Between the upper steering bearing and the tiller's hub of a glass lifter sits a ring that passes on the bearing's preload. A shaft seal also runs on it.

Measured up from the bearing's outer face:

- Shaft through the ring: 49.96 diameter up to 15, then 40.
- The hub must bear on the ring, never on the shaft's step at 15.
- Seal: for a 58 mm shaft, 8 wide, from 1 to 9.
- The fixed housing ends at 10; the hub turns above it and needs at least 4 mm of air.
- A central M10 screw presses hub, ring and bearing together.

Movement is by hand, ±90°. The place is greased inside and wet outside. 200 a year.

Three faces set the length. It must exceed 15 mm, so that the screw's force reaches the bearing and not the shaft's step, and it must lift the hub at least 4 mm above the housing. At 16 mm there is 1 mm left for setting the preload and 6 mm of air.

The outside is 58 mm, the seal's size. The bore is 50.1, so the ring slides over the shaft with 0.14 mm of play and follows the bearing as it is set. That leaves a wall of almost 4 mm.

It is turned from S235 tube and parted off. Before plating, the seal's track is polished to Ra 0.2 to 0.8 µm, with no spiral marks left from turning, or it would wear the lip and let water past. Hand steering through half a turn hardly wears a seal's track, so the ring is not hardened; zinc plating keeps rust off it. All four corners have a small chamfer, 0.66 mm. The outer ones are too small to lead the ring into a seal that already sits in the housing: the lip faces up, against the wet, and the ring's end is 56.7 mm across where such a seal asks for about 54, so it could fold the lip. Grease the ring and slide it into the loose seal from the seal's back, where the lip opens for it; then fit both over the shaft and press the seal home.

The part in FreeCAD (millimetres):

```python
"""Tiller spacer. The upper seal runs on it."""

import FreeCAD as App
import Part
from FreeCAD import Vector

LEAD_IN = 1
STEER_BEARING = (50, 80, 20)
STEER_SEAL = (58, 80, 8)
SPINDLE_NECK = STEER_SEAL[0]
TILLER_SPACER = 16


def sleeve(outer, bore, length, z=0):
    """A ring, with a lead-in at all four corners."""
    r, b, c = outer / 2, bore / 2, min(LEAD_IN, (outer - bore) / 12)
    base = Vector(0, 0, z)
    ring = Part.makeCylinder(r, length, base).cut(Part.makeCylinder(b, length, base))
    return ring.makeChamfer(c, [e for e in ring.Edges if isinstance(e.Curve, Part.Circle)])


result = sleeve(SPINDLE_NECK, STEER_BEARING[0] + 0.1, TILLER_SPACER)
Part.show(result)
```
